- Job: the dark brow over a toy robot's eye window. It also holds the upper edge of the window's pane, which lies inside the head.
- Datum: the head's centre plane (x) and the floor (z), in mm.
- The head is rounded: its front half is about 43 deep, from the seam at y = 0 forward (to -y), and 47 in half width at z 206, 37 and 41 at z 227. It offers a seat 1.2 proud of its skin.
- Three holes of about 2.35 run front to back through head and pane, at x -22, 0 and 22, z 219, 221.5 and 219. Behind them the pane has flats, 6 behind the skin.
- The window's visible top edge arches from z 207.3 at x ±38.4 to z 213.6 in the middle. A crest begins at z 230.
- A thumb on the pane pulls rearward with up to 21 N, perhaps all at one hole.
- The brow often meets walls first, at about 0.2 m/s.
- 100,000 a year.

The brow must look like a separate dark band and also carry the pane, so I make it one black ABS moulding with three pegs on its back. The pegs pass through head and pane, and their ends are heat-staked into heads 3.8 mm wide and 0.8 mm high. No screw shows on the face.

The worst pull, 21 N on one peg of about 3.5 mm², is 6 MPa, which ABS bears easily.

The band follows the head's curve, 1.5 mm thick, with a 0.06 mm gap to its seat so that it beds without rocking. Its lower edge arches 2 mm above the window in the middle, and its upper edge ends at z 227.8, below the crest. That makes it about 12 mm high in the middle and 10 mm at the ends. The pegs taper slightly and point straight back, along the draw.

The part in FreeCAD (millimetres):

```python
"""Brow."""

import math
import FreeCAD as App
import Part
from FreeCAD import Vector

DRAFT = 1.5
PIN_DRAFT, CORE_DRAFT = 0.7, 0.6  # bosses, wells and ribs; pegs and small holes
PAST = 1.5  # a lofted half runs this far past the seam until it is trimmed
BED = 0.06  # gap under a piece of trim

CHIN_Z = 156.5
# Rows (z, half width, front depth, rear depth) of a body on the centre line
HELMET = ((CHIN_Z, 23, 18, 18), (158, 28, 23, 22.5), (160.5, 32.5, 27.5, 26.5), (165, 37, 32.5, 31), (170, 40.8, 36.3, 35), (181, 45.6, 41, 40), (192, 47.3, 43.2, 42.3),
          (202, 47.4, 43.5, 43), (212, 46.3, 42.4, 42), (220, 44.3, 40.3, 40), (227, 41.3, 37.3, 37), (235.5, 35.7, 32, 32), (244, 27.5, 24, 24), (249, 18.5, 16, 16), (251.5, 10, 8.5, 8.5), (252.3, 4, 3, 3))
HELMET_N = 2.1  # 2 is an ellipse, 4 nearly square
BROW = ((-43.3, 206.3, -9.3), (43.3, 206.3), (40.7, 216, 11.8), (-40.7, 216))
BROW_SEAT, BROW_HIGH = 1.2, 2.8
PEG_D, PEG_HOLE_D, PEG_L, STAKE_D, STAKE_H, SWELL_L = 2.2, 2.35, 5, 3.8, 0.8, 2.5  # heat-staked pegs of the black trim
PANE_PEG_L = 1  # so much longer where they also hold a pane
BROW_PEGS = ((-22, 219), (0, 221.5), (22, 219))


def running(lengths):
    """The running total of some lengths, from 0."""
    total = [0]
    for length in lengths:
        total.append(total[-1] + length)
    return total


def span(run, s):
    """The index of the span of a running total in which s lies."""
    return min(sum(start <= s for start in run), len(run) - 1) - 1


def row_steps(rows):
    """The distances from row to row along the outline."""
    return [math.hypot(b[0] - a[0], max(abs(v - u) for u, v in zip(a[1:], b[1:]))) for a, b in zip(rows, rows[1:])]


def faired(rows, count=300):
    """Many rows on curves that pass through the given ones and never overshoot them."""
    steps = row_steps(rows)
    rates = [[(v - u) / h for u, v in zip(a, b)] for a, b, h in zip(rows, rows[1:], steps)]
    slopes = [rates[0], *([2 * p * q / (p + q) if p * q > 0 else 0 for p, q in zip(a, b)] for a, b in zip(rates, rates[1:])), rates[-1]]
    starts, out = running(steps), []
    for i in range(count + 1):
        s = starts[-1] * i / count
        k = span(starts, s)
        t, h = (s - starts[k]) / steps[k], steps[k]
        out.append([(1 + 2 * t) * (1 - t) ** 2 * a + t * (1 - t) ** 2 * h * p + t * t * (3 - 2 * t) * b + t * t * (t - 1) * h * q
                    for a, b, p, q in zip(rows[k], rows[k + 1], slopes[k], slopes[k + 1])])
    return out


def walled(fine, wall):
    """The rows that lie a wall further out."""
    out = []
    low, high = fine[0][0] - wall * 0.7, fine[-1][0] + wall * 0.7
    for row in fine[::2]:
        z = low + (high - low) * (row[0] - fine[0][0]) / (fine[-1][0] - fine[0][0])
        near = [(r, math.sqrt(max(wall ** 2 - (r[0] - z) ** 2, 0))) for r in fine if abs(r[0] - z) <= wall + 1e-6]
        out.append([z, *(max(r[i] + rise for r, rise in near) for i in (1, 2, 3))])
    return out


def stations(fine, count):
    """The rows to loft through, at even steps along the outline: a loft through few or uneven ones bulges."""
    run, out = running(row_steps(fine)), []
    for i in range(count + 1):
        s = run[-1] * i / count
        k = span(run, s)
        out.append([a + (b - a) * (s - run[k]) / (run[k + 1] - run[k]) for a, b in zip(fine[k], fine[k + 1])])
    return out


def unit_outline(n):
    """Thirteen evenly spaced points on half a superellipse of size 1, and their spacing."""
    fine = [(math.copysign(abs(math.cos(t)) ** (2 / n), math.cos(t)), round(math.sin(t), 12) ** (2 / n)) for t in (k * math.pi / 400 for k in range(401))]
    run = running(math.dist(a, b) for a, b in zip(fine, fine[1:]))
    spots = [(span(run, run[-1] * k / 12), run[-1] * k / 12) for k in range(13)]
    return [[a + (b - a) * (s - run[i]) / (run[i + 1] - run[i]) for a, b in zip(fine[i], fine[i + 1])] for i, s in spots], run[-1] / 12


UNIT, STEP = unit_outline(HELMET_N)


def spline(points, first, last):
    """A cubic curve through points at parameters 0, 1, 2 and so on, with the given derivatives at its ends."""
    end = len(points) - 1
    poles = [points[0], points[0] + first / 3, *points[1:-1], points[-1] - last / 3, points[-1]]
    for _ in range(30):  # each sweep brings the curve at least four times closer to the points
        for i in range(1, end):
            before, after = 1 / 4 if i == 1 else 1 / 6, 1 / 4 if i == end - 1 else 1 / 6
            poles[i + 1] = (points[i] - poles[i] * before - poles[i + 2] * after) / (1 - before - after)
    curve = Part.BSplineCurve()
    curve.buildFromPolesMultsKnots(poles, [4] + [1] * (end - 1) + [4], [float(k) for k in range(end + 1)], False, 3)
    return curve.toShape()


def half_section(row, drop):
    """The front half of a body's outline at a row. It leans in from the seam for draft, and drops by so much for each millimetre of depth."""
    z, half, front, _ = row
    depth = front + PAST
    lean = min(math.tan(math.radians(DRAFT)) * depth, 0.4 * half)
    points = [Vector((half - lean * v) * u, PAST - depth * v, z - drop * (depth * v - PAST)) for u, v in UNIT]
    first, last = [Vector(-lean, -way * depth, -way * drop * depth) * STEP for way in (1, -1)]
    return Part.Wire([spline(points, first, last), Part.makeLine(points[-1], points[0])])


def form(rows, wall=0.0):
    """The front half of a smooth body; with a wall, the half grown by as much."""
    fine, middle, half = faired(rows), (rows[-1][0] + rows[0][0]) / 2, (rows[-1][0] - rows[0][0]) / 2
    through = stations(walled(fine, wall) if wall else fine, 24)
    sections = [half_section(row, math.tan(math.radians(DRAFT)) * (row[0] - middle) / half) for row in through]
    return Part.makeLoft(sections, True, False, False, 8)


def skin_y(solid, x, z):
    """Where a body's outside lies at a place (x, z)."""
    inside = Part.makeLine(Vector(x, -100, z), Vector(x, 0, z)).common(solid)
    return min(vertex.Y for vertex in inside.Vertexes)


def grown(corners, grow):
    """The corners of an outline that lies so much further out."""
    ends = [(Vector(*a[:2]), Vector(*b[:2]), a[2] if len(a) > 2 else 0) for a, b in zip(corners, corners[1:] + corners[:1])]

    def normal(a, b, bow, way):
        angle = -90 + way * 2 * math.degrees(math.atan(2 * bow / (b - a).Length))
        return App.Rotation(Vector(0, 0, 1), angle).multVec((b - a).normalize())

    normals = [(normal(*ends[k - 1], 1), normal(*ends[k], -1)) for k in range(len(ends))]
    points = [end[0] + (m + n) * (grow / (1 + m.dot(n))) for end, (m, n) in zip(ends, normals)]
    radii = [bow and (b - a).Length ** 2 / 8 / bow + bow / 2 + grow for a, b, bow in ends]
    return [(p, r and r - math.copysign(math.sqrt(r ** 2 - (q - p).Length ** 2 / 4), r)) for p, q, r in zip(points, points[1:] + points[:1], radii)]


def rounding(corner, far, way, centre, r, radius):
    """Three points of the arc that rounds a corner, from the straight side (toward far) to the bowed one (about centre)."""
    along = (far - corner).normalize()
    inward = Vector(-along.y, along.x, 0) * way
    start = corner + inward * radius
    w = start - centre
    b = w.dot(along)
    root = math.sqrt(b ** 2 - w.dot(w) + (r - radius) ** 2)
    middle = start + along * min(-b - root, -b + root, key=abs)
    return middle - inward * radius, middle + (corner - middle).normalize() * radius, centre + (middle - centre) * (r / (r - radius))


def outline(corners, y, radius=1.0, grow=0.0):
    """A wire in x and z of two bowed and two straight sides, in turn, with rounded corners."""
    corners = grown(corners, grow)
    bows = []
    for k in (0, 2):
        (a, bow), b = corners[k], corners[k + 1][0]
        before, after = corners[k - 1][0], corners[(k + 2) % 4][0]
        chord = b - a
        r = chord.Length ** 2 / 8 / bow + bow / 2
        out = Vector(chord.y, -chord.x, 0).normalize()
        top = (a + b) * 0.5 + out * bow
        centre = top - out * r
        first = rounding(a, before, -1, centre, r, radius)
        last = rounding(b, after, 1, centre, r, radius)[::-1]
        bows.append((first, (first[-1], top, last[0]), last))
    edges = []
    for arcs, following in zip(bows, bows[::-1]):
        edges += [Part.Arc(*points).toShape() for points in arcs]
        edges.append(Part.makeLine(arcs[-1][-1], following[0][0]))
    wire = Part.Wire(edges)
    wire.Placement = App.Placement(Vector(0, y, 0), App.Rotation(Vector(1, 0, 0), 90))
    return wire


def prism(corners, y0, y1, radius=1.0, grow=0.0, draft=DRAFT):
    """An outline in x and z drawn from y0 to y1; it narrows on the way by the draft."""
    less = abs(y1 - y0) * math.tan(math.radians(draft))
    return Part.makeLoft([outline(corners, y0, radius, grow), outline(corners, y1, radius, grow - less)], True, True)


def layer(rows, corners, high, low=BED, radius=1.0):
    """What lies between two heights over the front of a body, inside an outline in x and z."""
    deep = max(row[2] for row in rows) + high + 1
    pad = form(rows, high).common(prism(corners, -deep / 8, -deep, radius, deep * 0.008, PIN_DRAFT))
    return pad.cut(form(rows, low))


def pegs(rows, places, high):
    """Pegs on the back of a piece of trim, with their heads and swollen to fill their holes."""
    body, room = form(rows), form(rows, high / 2)
    back = Vector(0, 1, 0)
    out = []
    for x, z in places:
        y = round(skin_y(body, x, z), 1)
        seat = y + PEG_L + PANE_PEG_L  # the flat that the head is staked on
        length = seat + STAKE_H / 2 - (y - 6)
        r = (PEG_D + 0.15) / 2
        stem = Part.makeCone(r, r - length * math.tan(math.radians(CORE_DRAFT)), length, Vector(x, y - 6, z), back)
        out.append(stem.common(room))
        out.append(Part.makeCylinder(STAKE_D / 2, STAKE_H, Vector(x, seat, z), back))
        out.append(Part.makeCylinder(PEG_HOLE_D / 2, SWELL_L, Vector(x, seat - SWELL_L, z), back))
    return out


brow = layer(HELMET, BROW, BROW_HIGH, BROW_SEAT + BED, 1.0)
brow = brow.fuse(pegs(HELMET, BROW_PEGS, BROW_HIGH + BROW_SEAT))

result = brow.removeSplitter()
Part.show(result)
```
